Road wheels of a tracked robot hang in a frame on rubber buffers under an 8 mm aluminium plate, and when the robot turns on the spot, something must keep that frame from being pushed sideways; each guide takes about 100 N. The frame's 10 mm thick block has a 6.5 mm hole and hangs 15 mm below the plate's underside, which has an 8 mm hole through it. In a hard landing the block rises 4.2 mm before the wheels strike the plate, and nothing else may stop it sooner. Expect wet grit, and 400 pieces a year.

The guide is a pin that lets the block rise and fall but not move sideways. I turn it from stainless 303, which machines well and stands wet grit without a coating that would rub off.

A spigot of 8.03 mm is pressed into the plate over its full 8 mm. A 10 mm collar seats against the underside and stiffens the first 10 mm. It ends 5 mm short of the block, so the wheels land first, at 4.2 mm.

From there a 6 mm pin runs to 25 mm, level with the block's lower face, and has 0.5 mm of play in the hole for grit and tilt. With 100 N at the middle of the block, 10 mm from the collar, the pin bends with 32 × 1000 / (π × 6³) = 47 MPa, well within 303. Both ends have a 0.5 mm lead-in.

CAD program (FreeCAD, mm):

```python
"""Bogie guide. Its collar lies against the plate's underside at z = 0, and the pin points along +z, which is down on the robot."""

import FreeCAD as App
import Part
from FreeCAD import Vector

BOX_T = 8
BUFFER_H = 15
BLOCK_T = 10
GUIDE_D = 6
GUIDE_COLLAR_D = 10
GUIDE_SPIGOT_D = 8
GUIDE_GAP = 5
LEAD_IN = 0.5
PRESS = 0.02  # the spigot's interference is 1.5 times this


def half_section(*steps):
    """Face of a turned piece, from corners (diameter, z) or (diameter, z, chamfer)."""
    points = []
    for i, step in enumerate(steps):
        corner = Vector(step[0] / 2, 0, step[1])
        if len(step) == 3:
            for d, z in (steps[i - 1][:2], steps[(i + 1) % len(steps)][:2]):
                along = (Vector(d / 2, 0, z) - corner).normalize()
                points.append(corner + along * step[2])
        else:
            points.append(corner)
    return Part.Face(Part.makePolygon(points + points[:1]))


spigot, stop, end = GUIDE_SPIGOT_D + 1.5 * PRESS, BUFFER_H - GUIDE_GAP, BUFFER_H + BLOCK_T
guide = half_section(
    (0, -BOX_T),
    (spigot, -BOX_T, LEAD_IN),
    (spigot, 0),
    (GUIDE_COLLAR_D, 0),
    (GUIDE_COLLAR_D, stop),
    (GUIDE_D, stop),
    (GUIDE_D, end, LEAD_IN),
    (0, end),
).revolve(Vector(0, 0, 0), Vector(0, 0, 1), 360)

result = guide
Part.show(result)
```
